Outer half of a drone arm's fold hinge; the arm swings down 90 degrees. Datum: x outward along the tube's axis, z up, closing face at x = 0.

- Tube: 50 mm, from x = 14, with 4.1 mm flank holes at x = 49.
- Cable liner: 45.1 mm barrel pressed in from x = 1; 49 mm flange at x = 12.5 to 14.
- Fold pin: 10 mm, at x = 0, z = −36, in 12 mm bushes. The fixed fork's gap is 21 mm, with a 0.5 mm washer each side; its roof is 9.5 above the pin.
- Lock lever: pivot (−7, 45), channel 10.2 wide. Its 8 mm roller rests at (12, 34) and must draw the arm shut.
- Lever's catch: nose top at z = 41.8, x = 27.5 to 33; it withdraws 5 mm outward.
- Load: 410 N up, 760 mm out.
- Outdoors; 360 a year.

Lift gives 312 N m, which presses the closing faces together and pulls on the pin. Taken at the top of the round, 63.5 mm above the pin, that is 4.9 kN, or 25 MPa on the pin's width in the tongue. Milled 7075-T6 keeps the rest slim: 55 mm round a 50.2 mm bore leaves 2.4 mm.

The bore stops at x = 12.5, so its shoulder and the tube's end trap the liner's flange. A 2 mm slit below, with two ears and an M5 screw at x = 56, clamps the tube.

The tongue is 20 mm wide, which leaves room for both washers. Its heel stands 9.5 mm from the pin and meets the fork's roof at 90 degrees, as the stop.

On top, a 10 mm rib fits the lever's channel. Its hook has a ramp of 1.3 mm, which lets the roller draw the arm up before it drops into its seat. Behind it, a post carries a lip at z = 42 for the catch.

The model, in CadQuery:

```python
"""Moving sleeve."""

import math
import cadquery as cq

CLEAR = {3: 3.4, 4: 4.5, 5: 5.5, 6: 6.6, 8: 9, 10: 10.5}
RIVET_HOLE = 4.1
LEAD_IN = 0.5
BLEND, CORNER, FINE_CORNER = 6.5, 3.5, 1.6  # inside corners left by cutters of 12, 6 and 3 mm
SLIT, SAW_D = 2, 63  # clamp slits and the slitting saw that runs out in them
SEAT_PLAY = 0.2
TUBE_D = 50
TUBE_SEAT = TUBE_D + SEAT_PLAY
SLEEVE_D, SLEEVE_L, SLEEVE_WAY = 55, 71, 45
SLEEVE_R = SLEEVE_D / 2
SLEEVE_STOP = 14  # where the tube ends, on the liner's flange
SLEEVE_RIVET = 49
EAR_W, EAR_FROM, EAR_Z, EAR_SCREW = 16, 42, -39, (56, -33)  # the clamp screw is tightened to 2.5 N m and no more, with thread locker
PIN_Z = -36
KNUCKLE_R = 9
KNUCKLE_FLAT = 8.4
TONGUE_W = 20
LINER_FLANGE = (49, 1.5)
SLEEVE_SHOULDER = SLEEVE_STOP - LINER_FLANGE[1]  # the liner's flange is shut in between it and the tube
HEEL = 9.5  # pin to the tongue's heel and to the roof of the fork, which meet at 90 degrees
TONGUE_TO = 15
BUSH_D = 12
LUG_W = 10
LEVER_PIN, ROLLER_AT = (-7, 45), (12, 34)  # lines from the roller to the two pins meet at 110 degrees
ROLLER_D = 8
HOOK_RAMP = [(20, 1.3), (6, 0), (0, 0)]  # lever angle and the hook's drop there: it draws the arm up, and the roller snaps over a crest into its seat
HOOK_TOP = 44
KEEPER = (20, 25.5, 31)  # the post's two faces and the tip of its lip
KEEPER_Z = (42, 47)
KEEPER_END = 33
OUT = (1, 0, 0)
IN = (-1, 0, 0)
LEFT = (0, 1, 0)
RIGHT = (0, -1, 0)


def polar(radius, degrees, centre=(0, 0)):
    angle = math.radians(degrees)
    return centre[0] + radius * math.cos(angle), centre[1] + radius * math.sin(angle)


def bore(body, holes):
    """Cuts these holes (diameter, place, way, depth, lead-in) in the body."""
    for d, at, way, depth, lead in holes:
        at, way = cq.Vector(*at), cq.Vector(*way)
        body = body.cut(cq.Workplane(obj=cq.Solid.makeCylinder(d / 2, depth, at, way)))
        if lead:
            body = body.cut(cq.Workplane(obj=cq.Solid.makeCone(d / 2 + lead, d / 2, lead, at, way)))
    return body


def block(x, y, z):
    """A box between two values of each axis."""
    return (
        cq.Workplane("XY")
        .box(abs(x[1] - x[0]), abs(y[1] - y[0]), abs(z[1] - z[0]))
        .translate((sum(x) / 2, sum(y) / 2, sum(z) / 2))
    )


def both(half):
    return -half, half


def near(body, direction, *points):
    """The body's edges in this direction whose middles lie closest to these points."""
    edges = body.edges(direction)
    return body.newObject([edges.edges(cq.selectors.NearestToPointSelector(p)).val() for p in points])


def ribbed_ring(d, ribs, x0, x1):
    """A tube fitting from x0 to x1: a round with ribs (width, z of the far end), blended into it."""
    ring = cq.Workplane("YZ", origin=(x0, 0, 0)).circle(d / 2).extrude(x1 - x0)
    for width, z in ribs:
        ring = ring.union(block((x0, x1), both(width / 2), (0, z)))
    roots = [((x0 + x1) / 2, s * w / 2, math.copysign(math.sqrt(d * d - w * w) / 2, z)) for w, z in ribs for s in (-1, 1)]
    return near(ring, "|X", *roots).fillet(BLEND)


def saw_cut(width, rim, x0, x1):
    """What the slitting saw takes from below, with its rim at that height and its centre going from x0 to x1."""
    return (
        cq.Workplane("XZ", origin=(0, width / 2, 0))
        .center((x0 + x1) / 2, rim - SAW_D / 2)
        .slot2D(abs(x1 - x0) + SAW_D, SAW_D)
        .extrude(width)
    )


MOVING_SLEEVE_HOLES = [
    (TUBE_SEAT, (SLEEVE_L, 0, 0), IN, SLEEVE_L - SLEEVE_SHOULDER, LEAD_IN),
    (SLEEVE_WAY, (0, 0, 0), OUT, SLEEVE_SHOULDER + 1, LEAD_IN),
    *[(RIVET_HOLE, (SLEEVE_RIVET, -way[1] * SLEEVE_R, 0), way, 4, 0) for way in (LEFT, RIGHT)],
    (CLEAR[5], (EAR_SCREW[0], EAR_W / 2, EAR_SCREW[1]), RIGHT, (EAR_W - SLIT) / 2, 0),
    (5, (EAR_SCREW[0], -EAR_W / 2, EAR_SCREW[1]), LEFT, (EAR_W - SLIT) / 2, 0),  # tap through
    (BUSH_D, (0, TONGUE_W / 2, PIN_Z), RIGHT, TONGUE_W, LEAD_IN),  # ream
]
SLEEVE_SLIT = (4 - TUBE_D / 2, EAR_FROM + 8, SLEEVE_L + SAW_D / 2 + 2)  # the saw's rim, and where its centre ends and starts


def sleeve_clamp(start):
    """The round end of a hinge sleeve, with the ears that close its slit."""
    clamp = ribbed_ring(SLEEVE_D, [(EAR_W, EAR_Z)], start, SLEEVE_L)
    gap = block((0, EAR_FROM), both(SLEEVE_R), (-60, -SLEEVE_R))
    clamp = clamp.cut(near(gap, "|Y", (EAR_FROM, 0, -SLEEVE_R)).fillet(CORNER))
    for s in (-1, 1):  # flats for the screw
        clamp = clamp.cut(block((0, SLEEVE_L), (s * EAR_W / 2, s * SLEEVE_R), (-60, -SLEEVE_R)))
    return clamp


def tangent_from(point, centre, radius, turn):
    """Where a line from point touches a circle, on its left (turn 1) or right."""
    dx, dy = point[0] - centre[0], point[1] - centre[1]
    angle = math.degrees(math.atan2(dy, dx) - turn * math.acos(radius / math.hypot(dx, dy)))
    return polar(radius, angle, centre)


swing = math.dist(LEVER_PIN, ROLLER_AT)
rest = math.degrees(math.atan2(ROLLER_AT[1] - LEVER_PIN[1], ROLLER_AT[0] - LEVER_PIN[0]))
seat = ROLLER_D / 2
hook = [polar(swing - seat - drop, rest + angle, LEVER_PIN) for angle, drop in HOOK_RAMP]
floor, flat = ROLLER_AT[1] - seat, (-math.sqrt(KNUCKLE_R**2 - KNUCKLE_FLAT**2), PIN_Z + KNUCKLE_FLAT)
web = tangent_from((TONGUE_TO, -SLEEVE_R), (0, PIN_Z), KNUCKLE_R, 1)

# seen from the side: hook and keeper above, the tongue below
side = (
    cq.Workplane("XZ", origin=(0, SLEEVE_R + 1, 0))
    .moveTo(*hook[0])
    .lineTo(hook[0][0] - 2.5, HOOK_TOP)
    .lineTo(0, HOOK_TOP)
    .lineTo(0, flat[1])
    .lineTo(*flat)
    .threePointArc(polar(KNUCKLE_R, 135, (0, PIN_Z)), (-KNUCKLE_R, PIN_Z))
    .lineTo(-HEEL, PIN_Z - 3)
    .lineTo(-HEEL, PIN_Z - KNUCKLE_R)
    .lineTo(0, PIN_Z - KNUCKLE_R)
    .threePointArc(polar(KNUCKLE_R, -60, (0, PIN_Z)), web)
    .lineTo(TONGUE_TO, -SLEEVE_R)
    .lineTo(KEEPER_END, -SLEEVE_R)
    .lineTo(KEEPER_END, SLEEVE_R)
    .lineTo(KEEPER[1], SLEEVE_R)
    .lineTo(KEEPER[1], KEEPER_Z[0])
    .lineTo(KEEPER[2], KEEPER_Z[0])
    .lineTo(KEEPER[2], KEEPER_Z[0] + 1)
    .lineTo(KEEPER[2] - 4, KEEPER_Z[1])
    .lineTo(KEEPER[0], KEEPER_Z[1])
    .lineTo(KEEPER[0], floor)
    .lineTo(ROLLER_AT[0], floor)
    .threePointArc(polar(seat, 210, ROLLER_AT), hook[2])
    .threePointArc(hook[1], hook[0])
    .close()
    .extrude(2 * (SLEEVE_R + 1))
)
side = near(side, "|Y", (TONGUE_TO, 0, -SLEEVE_R), (KEEPER[1], 0, SLEEVE_R), (KEEPER[0], 0, floor)).fillet(CORNER)
side = near(side, "|Y", (KEEPER[1], 0, KEEPER_Z[0])).fillet(FINE_CORNER)

sleeve = ribbed_ring(SLEEVE_D, [(LUG_W, KEEPER_Z[1] + 1), (TONGUE_W, PIN_Z - KNUCKLE_R - 1)], -HEEL - 1, KEEPER_END)
sleeve = sleeve.intersect(side)
for s in (-1, 1):
    sleeve = sleeve.cut(block(both(SLEEVE_L), (s * LUG_W / 2, s * SLEEVE_R), (SLEEVE_R, 60)))
    sleeve = sleeve.cut(block(both(SLEEVE_L), (s * TONGUE_W / 2, s * SLEEVE_R), (-60, PIN_Z + HEEL)))
sleeve = sleeve.union(sleeve_clamp(KEEPER_END)).cut(saw_cut(SLIT, *SLEEVE_SLIT))

result = bore(sleeve, MOVING_SLEEVE_HOLES)
```
